A servo's motor stands on its circuit board, and its steel can must never touch the copper tracks. The can is 15 mm across. From the middle of its end face a 3 mm hub passes into the board, and two live solder tags, each 0.3 mm thick and 1 mm wide, pass through it 5 mm either side of centre, their broad faces toward the hub. Whatever separates the two may hold them no more than 0.5 mm apart. It sees 4.8 V, engine vibration and the motor's warmth, and is trapped once the board is soldered. Yearly need: 50,000.

At 4.8 V almost any film insulates, so the thickness is there to resist a burr or a solder point under vibration. I use 0.4 mm polyester, inside the 0.5 mm allowed. It is cut on a steel-rule die, a cheap tool for a flat piece.

The disc is 15 mm across, to match the can. A 3.2 mm hole drops over the 3 mm hub and centres it.

Each tag gets a notch 3 mm wide that starts 4.7 mm from the centre and runs out through the rim. The tag's inner face is at 4.85 mm, so it clears by 0.15 mm. Open notches also avoid a thin bridge of film outside each tag. The inner corners are rounded to 1 mm, so the film has no sharp corner to tear from. The hub stops it from sliding and the tags let it turn only a few degrees, so it needs no adhesive.

The model, in CadQuery:

```python
"""Motor insulator. A disc under the motor's can, with a hole for its hub and a notch for each tag."""

import cadquery as cq

MOTOR_D = 15
INSULATOR_T, INSULATOR_HOLE = 0.4, 3.2  # between the motor's can and the board
INSULATOR_NOTCH, INSULATOR_NOTCH_X, INSULATOR_NOTCH_R = 3, 4.7, 1

notch = (
    cq.Workplane("XY")
    .box(MOTOR_D, INSULATOR_NOTCH, INSULATOR_T, centered=(False, True, False))
    .edges("|Z")
    .fillet(INSULATOR_NOTCH_R)
    .translate((INSULATOR_NOTCH_X, 0, 0))
)

insulator = (
    cq.Workplane("XY")
    .circle(MOTOR_D / 2)
    .circle(INSULATOR_HOLE / 2)
    .extrude(INSULATOR_T)
    .cut(notch)
    .cut(notch.rotate((0, 0, 0), (0, 0, 1), 180))
)

result = insulator
```
